This is the moving trailing edge of a drone's V-tail panel, which steers in pitch and yaw. Measured from its upper end, it turns on a 2 mm rod held by three fixed lugs, 6 mm wide and 6.4 mm in diameter, centred at 76, 190.5 and 305 mm. The opening is 383 mm long, with a round cove of 5.9 mm radius about the rod. The tail is 10.4 mm thick at the hinge line and ends 47 mm behind it, and the surface must continue that shape.

It swings 28 degrees up and 20 down. A 2 mm metal horn, centred 266 mm along, enters the inner face and takes up to 0.8 N m from the servo. The air load is about 10 N. It works in rain, and twenty are needed a year.

Weight behind a hinge invites flutter, so I want a light, hollow surface. Sintered PA12 gives that in one piece with its hinge pockets, with 0.9 mm skins and a 1 mm trailing edge.

The nose is a 5.2 mm radius about the rod, which keeps the 0.7 mm gap to the cove constant at every angle. The surface is 381 mm long and clears the opening by 1 mm at each end.

Three slots, 7.2 mm wide, take the lugs with 0.6 mm on each side. The nose is solid for 2.4 mm beside each slot and 6 mm at each end, so the rod bears in full nylon there. Its hole is 2.3 mm, for free turning.

The servo's torque enters at one place, so a solid block 6 mm wide surrounds the horn's 2.3 mm slot, where the horn is bonded. The horn's root is 13 mm long, and a sintered slot can easily come out 0.2 mm short, so a slot of the same length could refuse it. The slot is therefore 13.3 mm long, which leaves 0.15 mm at each end. A 4.4 mm hole in each end lets the powder out, and later any water.

The part in CadQuery (millimetres):

```python
"""Left ruddervator."""

import math
import cadquery as cq

WING_SKIN = 0.9
BOND = 0.3
SLIP = 0.3
TRAILING_EDGE = 1.0
RUDDER_L = 381
RUDDER_R, RUDDER_CHORD = 5.2, 47
LINK_Y, LINK_TURN = 267, 1
HINGE_D = 2
LUG_W = 6
LUGS_AT = (0.2, 0.5, 0.8)
HORN_T = 2


def flap_body(wall=0):
    """A round nose about the hinge, and two flanks to the trailing edge."""
    slant = math.asin((RUDDER_R - TRAILING_EDGE / 2) / RUDDER_CHORD)
    radius = RUDDER_R - wall
    x, z = -radius * math.sin(slant), radius * math.cos(slant)
    end = -RUDDER_CHORD + wall / math.tan(slant)
    return (
        cq.Workplane("XZ", origin=(0, RUDDER_L - wall, 0))
        .moveTo(x, z)
        .threePointArc((radius, 0), (x, -z))
        .lineTo(end, -TRAILING_EDGE / 2)
        .lineTo(end, TRAILING_EDGE / 2)
        .close()
        .extrude(RUDDER_L - 2 * wall)
    )


def at_link(body):
    return body.rotate((0, 0, 0), (0, 1, 0), LINK_TURN).translate((0, LINK_Y, 0))


lug_ys = [share * RUDDER_L for share in LUGS_AT]

# the frame that stays standing inside the skin
end_blocks = cq.Workplane("XY").pushPoints([(2.5, 0), (2.5, RUDDER_L)]).box(15, 12, 20)
lug_blocks = cq.Workplane("XY").pushPoints([(2.4, y) for y in lug_ys]).box(15.2, LUG_W + 6, 20)
horn_block = at_link(
    cq.Workplane("XY").box(17, HORN_T + 4, 20).translate((-13.5, -HORN_T / 2, 0))
)
void = flap_body(WING_SKIN).cut(end_blocks).cut(lug_blocks).cut(horn_block)

lug_slots = cq.Workplane("XY").pushPoints([(3, y) for y in lug_ys]).box(14, LUG_W + 1.2, 20)
hinge = (
    cq.Workplane("XZ", origin=(0, RUDDER_L + 1, 0))
    .circle((HINGE_D + SLIP) / 2)
    .extrude(RUDDER_L + 2)
)

# the horn's slot, longer than the horn at each end of the root but with its floor on the same line
play = BOND / 2
rise = play / 13  # the root's upper edge climbs 1 in 13
horn_slot = at_link(
    cq.Workplane("XZ", origin=(0, -HORN_T / 2, 0))
    .polyline([(play - 7, 0.5 + rise), (-20 - play, -0.5 - rise), (-20 - play, -8), (play - 7, -7)])
    .close()
    .extrude((HORN_T + BOND) / 2, both=True)
)

result = flap_body().cut(void).cut(lug_slots).cut(hinge).cut(horn_slot)
for y in (0, RUDDER_L):  # powder holes
    result = result.cut(
        cq.Workplane("XZ", origin=(-11, y, 0)).circle(4.4 / 2).extrude(3, both=True)
    )
```
